- Carries the two front casters of a rack-carrying robot and rocks about a fore-and-aft pivot, so both casters share the load on uneven floors. 200 a year.
- Datum: the pivot axis. It runs in a steel boss of 35 mm outside diameter, welded to this part.
- Caster swivel axes are 250 mm to each side. Each caster hangs from a steel pad 90 mm square, whose top face is 35 mm above the pivot.
- A scanner stands in front, its back face 2 mm ahead of the swivel axes. An electronics tray lies 43 mm above the pivot, out to 156 mm each side.
- Two polyurethane buffers, 40 mm across, stand 80 mm to each side with their tops 31 mm below the pivot. They should limit the rocking to 2 to 2.5 degrees.
- Load: 2.2 kN up at each caster in a stop. A floor sill pushes each caster back with 0.8 kN.

The beam must pass low under the tray, yet stand on pads 35 mm above its pivot. A flat plate can take that cranked outline in one cut, so it is laser-cut from 20 mm S355, which also welds well to boss and pads.

The middle is 57.5 mm deep, from 27.5 below the pivot to 30 above. Under 2.2 kN at 250 mm the section through the 35.2 mm boss hole sees about 70 MPa, without counting the boss. The underside leaves 3.5 mm to the buffers, which their outer edges take up at 2 degrees.

Outside the tray, from 162 mm, necks rise to the pads, and the ends reach 37 mm past the swivel axes to give the welds length. The corners between the swivel axes have R12.

The plate's middle lies 11 mm behind the swivel axes, so its front face clears the scanner by 3 mm. There are no lightening windows, because a sill bends the plate across its 20 mm, its weak direction.

The model, in build123d:

```python
"""Caster beam. Drawn flat about its pivot, with Y up and its back face on Z = 0; PIVOT_Z, CASTER_H, PAD_TOP and the beam's own Z values are heights above the floor. It has no windows, since a sill pushes the casters back and bends it across its thickness."""

from build123d import *

PIVOT_Z = 80
CASTER_Y = 250
ARM_T = 20
ARM_R = 12
ARM_UNDER = 27.5
ARM_OVER = 30
ARM_SOLE = 105
ARM_TIP = 12
ARM_REACH = 37
BEAM_KNEE_Y, BEAM_KNEE_Z, BEAM_NECK_Y, BEAM_CREST_Y, BEAM_CREST_Z = 185, 70, 162, 172, 150
BEAM_T = ARM_T
BOSS_D = 35
WELD_PLAY = 0.2
PAD_L = 90
PAD_T = 10
PAD_R = 8
CASTER_H = 105
PAD_TOP = CASTER_H + PAD_T


def shifted(points, by):
    return [(x + by[0], y + by[1]) for x, y in points]


sole, pad = PIVOT_Z - ARM_UNDER, CASTER_Y - PAD_L / 2 - PAD_R
half = [(ARM_SOLE, sole), (BEAM_KNEE_Y, BEAM_KNEE_Z), (pad, PAD_TOP), (CASTER_Y + ARM_REACH, PAD_TOP), (CASTER_Y + ARM_REACH, PAD_TOP + ARM_TIP),
        (BEAM_CREST_Y, BEAM_CREST_Z), (BEAM_NECK_Y, PIVOT_Z + ARM_OVER)]
with BuildPart() as beam:
    with BuildSketch() as outline:
        Polygon(*shifted(half + [(-x, z) for x, z in reversed(half)], (0, -PIVOT_Z)), align=None)
        fillet(outline.vertices().filter_by_position(Axis.X, -CASTER_Y, CASTER_Y), ARM_R)
        Circle((BOSS_D + WELD_PLAY) / 2, mode=Mode.SUBTRACT)
    extrude(amount=BEAM_T)

result = beam.part
```
